- Fixed point inside a robot's forearm, from which an M6 × 30 screw pushes a motor's plate to tension a belt.
- Datum: the inner face of the forearm's steel floor, and the plate's edge in its working position.
- The motor's plate is 8 mm thick, and its underside is 35 mm above the floor. To hook the belt on, it moves 9 mm towards this part.
- The belt runs past on both sides, from 6.5 to 21.5 mm above the floor. Its inner faces are 33 mm apart.
- Push: up to 500 N, level.
- Set at assembly and at belt changes; 120 a year.

The screw should meet the middle of the plate's edge, 39 mm above the floor, or it would tilt the plate. The block therefore stands 47 mm high, with 5 mm of steel above the thread.

It has to stand between the belt's two strands. At 30 mm wide it leaves about 1.5 mm on each side, which is close but enough for a short belt under tension. Its face is 10 mm from the plate's edge, so 1 mm remains when the plate is pushed right back.

A thickness of 12 mm gives the M6 thread two diameters. At the foot, 500 N × 39 mm on a 30 × 12 mm section makes 27 MPa, so mild steel will do.

It is a length of flat bar with one tapped hole. I weld it to the floor, since screws from below would need holes through the forearm's skin.

The part in CadQuery (millimetres):

```python
"""Jack block. Its origin is the middle of its foot, on the forearm's floor; the plate's edge lies at x = -16."""

import cadquery as cq

WALL_T = 8
SPACER_H = 35
JACK_BLOCK = (12, 30, 47)

jack = (
    cq.Workplane("XY")
    .box(*JACK_BLOCK, centered=(True, True, False))
    .faces(">X")
    .workplane(origin=(0, 0, SPACER_H + WALL_T / 2))
    .hole(6)
)

result = jack
```
